A servo's potentiometer must follow its output gear without any lost motion, because play here shows up as a hunting control surface. This part couples the two.

The gear is brass. Its underside has a slot with round ends, 5.0 x 3.6 mm and 4.6 mm deep, with a pocket 3 mm across and 0.5 mm deep in the middle of the floor. The potentiometer's 3 mm steel shaft comes in from the slot's mouth and ends 2.7 mm inside it. It has two flats, 1.8 mm apart, over its last 3.2 mm. Its axis may be a few hundredths of a millimetre off the gear's. Allow 5 mN m to turn it.

The shaft is pushed in blind at assembly, roughly in line. 50,000 a year.

No play and a shaft slightly off centre together call for a spring, so I use two jaws that grip the flats. Acetal suits them: it is springy, slides well on steel and moulds accurately.

The base, 1.6 mm high, is 0.06 mm larger than the slot each way and presses into its end. Below it the jaws are 2.5 mm wide and 3.5 mm over their backs, so they can spread inside the 5 mm slot.

They stand 1.65 mm apart, 0.15 less than the flats. I estimate 5.6 N a jaw when new, and 2 x 5.6 N x 1.2 mm holds about 13 mN m before anything gives. Acetal that is kept bent loses about half its force within months, which leaves over 6 mN m, still above the 5 asked. Jaws only 0.08 closer than the flats would hold 7 mN m when new but about 3.6 later, and miss the 5. The tighter grip puts some 42 MPa on the jaws' roots, under acetal's yield of about 65. The mouth opens to 2.5 mm and turns the flats into line as the shaft enters.

The base starts 3.0 mm inside the slot, 0.3 mm beyond the shaft's end. The gate is on the end face, where its stub drops into the pocket.

CAD program (FreeCAD, mm):

```python
"""Drive fork."""

import FreeCAD as App
import Part
from FreeCAD import Vector

KEY_LEAD = 0.3
SLOT_W, SLOT_L, SLOT_DEPTH = 3.6, 5, 4.6  # takes the drive fork
FORK_BASE_H, FORK_PRESS = 1.6, 0.06
JAW_W, JAW_SPAN, JAW_GRIP, JAW_ROOT_GAP = 2.5, 3.5, 0.15, 1.9  # about 5.6 N a jaw when new, which holds 13 mN m without play; about half of that later
JAW_MOUTH, JAW_LEAD, JAW_LAND = 2.5, 0.6, 0.4
POT_FLATS = 1.8

jaw_h, grip = SLOT_DEPTH - FORK_BASE_H, POT_FLATS - JAW_GRIP
jaw = [(JAW_MOUTH, 0), (JAW_SPAN, 0), (JAW_SPAN, jaw_h), (JAW_ROOT_GAP, jaw_h), (grip, JAW_LEAD + JAW_LAND), (grip, JAW_LEAD)]

r = (SLOT_W + FORK_PRESS) / 2
c = (SLOT_L + FORK_PRESS) / 2 - r
slot = Part.Wire([
    Part.Arc(Vector(r, c, jaw_h), Vector(0, c + r, jaw_h), Vector(-r, c, jaw_h)).toShape(),
    Part.LineSegment(Vector(-r, c, jaw_h), Vector(-r, -c, jaw_h)).toShape(),
    Part.Arc(Vector(-r, -c, jaw_h), Vector(0, -c - r, jaw_h), Vector(r, -c, jaw_h)).toShape(),
    Part.LineSegment(Vector(r, -c, jaw_h), Vector(r, c, jaw_h)).toShape(),
])
fork = Part.Face(slot).extrude(Vector(0, 0, FORK_BASE_H))
top_edges = [e for e in fork.Edges if abs(e.CenterOfMass.z - SLOT_DEPTH) < 1e-4]
fork = fork.makeChamfer(KEY_LEAD, top_edges)

points = [Vector(-JAW_W / 2, w / 2, z) for w, z in jaw]
jaw_solid = Part.Face(Part.makePolygon(points + points[:1])).extrude(Vector(JAW_W, 0, 0))
other_jaw = jaw_solid.mirror(Vector(0, 0, 0), Vector(0, 1, 0))

result = fork.multiFuse([jaw_solid, other_jaw]).removeSplitter()
Part.show(result)
```
